Needed: 20 a year of the part that joins a wheel disc to its axle on a robot working in silty water. Measure outward from the axle's shoulder. The stub beyond it is 9.98 mm in diameter and 17 mm long, with an M4 thread in its end and a 3 × 3 × 12 mm key centred at 8.5 mm, standing 1.2 mm proud. Behind the shoulder a rubber V-ring, 20 mm in diameter and 4.5 mm wide, turns with the axle against a fixed face at −4.5 mm. It needs backing, and shelter from weeds. The disc's inner face lies at 3.5 mm; it is 3 mm thick, with a 20.2 mm bore and four 4.5 mm holes on a 30 mm circle. Peak torque is 4 N m either way, and the wheel carries 29 N.

Torque enters through the key: 4 N m at 5 mm radius is 800 N. Over 1.2 mm of height and 9 mm of straight length that is 74 MPa, which 6061-T6 carries, so steel is not needed.

The hub is turned. Its 10 mm bore, 20 mm spigot and flange face are cut in one chucking, so the disc runs true. The keyway is then broached. The flange is 42 mm across and 6 mm thick, room for four tapped M4 holes. They carry 4 N m / (4 × 15 mm) = 67 N each.

On the inner side a recess of 23 mm, 2.5 mm deep, fits over the V-ring with 1.5 mm all round. Its floor backs the ring, and its wall leaves stalks only a 2 mm gap to the lip. The hub ends 17.5 mm from the shoulder, 0.5 mm past the stub, so the end screw's washer clamps the hub and not the axle.

The part in CadQuery (millimetres):

```python
"""Wheel hub."""

import cadquery as cq

LEAD = 0.4  # lead-in chamfer
AXLE_D = 10
V_RING_W = 4.5
HUB_RECESS_D = 23
HOUSING_X = 78
HOUSING_L = 44
KEY = 3
KEYWAY_TO = 6.4
HUB_X, HUB_L, HUB_D, HUB_FLANGE_D, HUB_FLANGE_T, HUB_PCD = 124, 20, 20, 42, 6, 30

HUB_SEAT_X = HOUSING_X + HOUSING_L + V_RING_W


def make_wheel_hub():
    """Its recess backs and shrouds the V-ring. z points outward from the hub's inner end, which lies 2.5 inward of the axle's shoulder."""
    b, r, f, recess, seat = AXLE_D / 2, HUB_D / 2, HUB_FLANGE_D / 2, HUB_RECESS_D / 2, HUB_SEAT_X - HUB_X
    body = (
        cq.Workplane("XZ")
        .polyline([
            (recess, 0), (f - LEAD, 0), (f, LEAD), (f, HUB_FLANGE_T), (r, HUB_FLANGE_T), (r, HUB_L - 1),
            (r - 1, HUB_L), (b, HUB_L), (b, seat + LEAD), (b + LEAD, seat), (recess, seat),
        ])
        .close()
        .revolve(360, (0, 0, 0), (0, 1, 0))
    )
    keyway = cq.Workplane("XY").box(KEYWAY_TO, KEY, HUB_L, centered=(False, True, False))
    holes = cq.Workplane("XY").polarArray(HUB_PCD / 2, 45, 360, 4).circle(4 / 2).extrude(HUB_FLANGE_T)
    return body.cut(keyway).cut(holes)


result = make_wheel_hub()
```
